Inner tray of a mains instrument, for drive, electrics and common earth. x from the middle, y from the front panel, z from the bench, in mm.

- Side rails: faces x = ±60.32; M4 at y 30.5 and 256.5, z 66.
- Drive block, underside z 26, front edge y 16: M5 at x −38.5 and −6.5, y 32 and 55. 200 N may press down at y −47.
- Motor driver on the floor: M3, 44 × 58 about (−20, 243).
- Right wall, supply: M3, 105 × 77 about y 179.5, z 93.5; rests at y 139.5 and 219.5, z 42.9.
- Right wall, controller: M3, 70 × 70 about y 62, z 114.
- Cable clips, M4: (33, 104), (33, 195), (27, 150).
- M4 earth studs: floor (22, 268), (23, 70), (−22, 170); right wall y 266, z 149.
- Room: y 10 to 284, z up to 163. On the right wall, the controller's screws and the earth stud's nut are reached from the left, the supply's screws from outside, through the wall into its own threads.
- 150 yearly.

One sheet bent twice gives floor and both walls without a joint in the earth path. I leave the aluminium 5052 bare for the same reason.

The sheet is 3.04 mm thick, as the floor takes the drive's tilting load: 200 N × 63 mm = 12.6 N m about the block's front edge. If the rear screws alone hold it, each pulls 12.6 / 0.039 / 2 = 162 N. How far the floor gives is to be tested.

The right wall rises to z = 158, to hold supply and controller. The left one stops at 76, just above its rail screws, so a tool reaches across to the right wall. The tray runs from y = 16 to 278, with inner bend radii of 4 mm and rounded upper corners. Two windows are cut in the right wall, behind controller and supply. Holes for pressed-in nuts, studs and standoffs are cut in the flat with all the others.

The model, in CadQuery:

```python
"""Chassis. A tray that hangs between the rails, drawn in the product's own frame."""

import math
import cadquery as cq

CASE_W, CASE_H, CASE_L = 140, 165, 295
SHELL_T = 2.28
RECESS = 4
SCREW_DZ = 19.5
BOSS_W = 7.4
CHASSIS_SCREW_Y = 113  # from the rail's middle
FOOT_H = 3
MID_Y, MID_Z = CASE_L / 2 - RECESS, FOOT_H + CASE_H / 2
INSIDE_X = CASE_W / 2 - SHELL_T
AXIS_X = -22.5
AXIS_Z = 66
MOUNT_Y = 16
MOUNT_FOOT = 40
MOUNT_SCREWS = [(x, z) for x in (-16, 16) for z in (-16, -39)]
CHASSIS_T, CHASSIS_R, CHASSIS_END_Y, CHASSIS_CORNER = 3.04, 4, 278, 5
LEFT_WALL_Z, RIGHT_WALL_Z = 76, 158
SUPPLY_AT = (179.5, 93.5)
SUPPLY_W = 97
SUPPLY_HOLES = (105, 77)
SUPPLY_SCREW_HOLE = 3.6
SUPPLY_REST_Y = 40  # from its middle to the two standoffs on which it stands, so that its weight isn't on the screws
WALL_WINDOWS, WALL_WINDOW_R = [((62, 114), 46, 46), ((SUPPLY_AT[0], 104), 70, 36)], 5  # middle (y, z), length, height
DRIVER_AT = (-20, 243)
DRIVER_HOLES = (44, 58)
CLIP_ARM = 11
MAINS_X, SIGNAL_X = 44, 16  # the two cable runs along the floor
CLIPS_AT = [(MAINS_X, 104, 180), (MAINS_X, 195, 180), (SIGNAL_X, 150, 0)]  # x, y, the way to its screw
CLIP_SCREWS = [(x + CLIP_ARM * math.cos(math.radians(a)), y) for x, y, a in CLIPS_AT]
MAINS_EARTH_AT, FRONT_BOND_AT, UNDER_BOND_AT = (22, 268), (23, 70), (-22, 170)  # earth studs in the floor
WALL_BOND_AT = (266, 149)  # and in the right wall
WALL_X, FLOOR_Z = INSIDE_X - BOSS_W, AXIS_Z - MOUNT_FOOT  # the walls' outside, the floor's top
CONTROLLER_AT = (62, 114)
CONTROLLER_HOLES = 70
CLEAR = {2.5: 2.9, 3: 3.4, 4: 4.5, 5: 5.5}
CLINCH = {3: (6.3, 1.5, 4.2), 4: (7.9, 2, 5.4)}  # body, its height, shank
EARTH_STUD_D = 4


def corners(along, across, at=(0, 0)):
    return [(at[0] + i * along / 2, at[1] + j * across / 2) for i in (-1, 1) for j in (-1, 1)]


FLOOR_HOLES = [*[(AXIS_X + x, MOUNT_Y - z, CLEAR[5]) for x, z in MOUNT_SCREWS],
               *[(x, y, CLINCH[3][2]) for x, y in corners(*DRIVER_HOLES, DRIVER_AT)],
               *[(x, y, CLINCH[4][2]) for x, y in CLIP_SCREWS],
               *[(x, y, EARTH_STUD_D) for x, y in (MAINS_EARTH_AT, FRONT_BOND_AT, UNDER_BOND_AT)]]  # x, y, diameter
RAIL_NUTS = [(MID_Y + y, MID_Z - SCREW_DZ) for y in (-CHASSIS_SCREW_Y, CHASSIS_SCREW_Y)]
SUPPLY_RESTS = [(SUPPLY_AT[0] + side * SUPPLY_REST_Y, SUPPLY_AT[1] - (SUPPLY_W + CLINCH[3][2]) / 2) for side in (-1, 1)]
STANDOFFS = [*corners(CONTROLLER_HOLES, CONTROLLER_HOLES, CONTROLLER_AT), *SUPPLY_RESTS]
LEFT_WALL_HOLES = [(y, z, CLINCH[4][2]) for y, z in RAIL_NUTS]  # y, z, diameter
RIGHT_WALL_HOLES = [*LEFT_WALL_HOLES, (*WALL_BOND_AT, EARTH_STUD_D), *[(y, z, SUPPLY_SCREW_HOLE) for y, z in corners(*SUPPLY_HOLES, SUPPLY_AT)],
                    *[(y, z, CLINCH[3][2]) for y, z in STANDOFFS]]


def pins(plane, holes, depth):
    for x, y, d in holes:
        plane = plane.moveTo(x, y).circle(d / 2)
    return plane.extrude(depth)


inner_x, under_z = WALL_X - CHASSIS_T, FLOOR_Z - CHASSIS_T
chassis = (
    cq.Workplane("XZ", origin=(0, MOUNT_Y, 0))
    .polyline([(-WALL_X, LEFT_WALL_Z), (-WALL_X, under_z), (WALL_X, under_z), (WALL_X, RIGHT_WALL_Z),
               (inner_x, RIGHT_WALL_Z), (inner_x, FLOOR_Z), (-inner_x, FLOOR_Z), (-inner_x, LEFT_WALL_Z)])
    .close()
    .extrude(MOUNT_Y - CHASSIS_END_Y)
)
for level, radius in ((FLOOR_Z, CHASSIS_R), (under_z, CHASSIS_R + CHASSIS_T)):
    chassis = chassis.edges("|Y").filter(lambda e: math.isclose(e.Center().z, level, abs_tol=1e-4)).fillet(radius)
chassis = chassis.edges("|X").filter(lambda e: e.Center().z > AXIS_Z).fillet(CHASSIS_CORNER)

chassis = chassis.cut(pins(cq.Workplane("XY", origin=(0, 0, FLOOR_Z)), FLOOR_HOLES, -CHASSIS_T))
for side, holes, windows in ((-1, LEFT_WALL_HOLES, []), (1, RIGHT_WALL_HOLES, WALL_WINDOWS)):
    wall = cq.Workplane("YZ", origin=(side * WALL_X, 0, 0))
    chassis = chassis.cut(pins(wall, holes, -side * CHASSIS_T))
    for (y, z), length, height in windows:
        window = (
            cq.Workplane("YZ", origin=(side * WALL_X, y, z))
            .rect(length, height)
            .extrude(-side * CHASSIS_T)
            .edges("|X")
            .fillet(WALL_WINDOW_R)
        )
        chassis = chassis.cut(window)

result = chassis
```
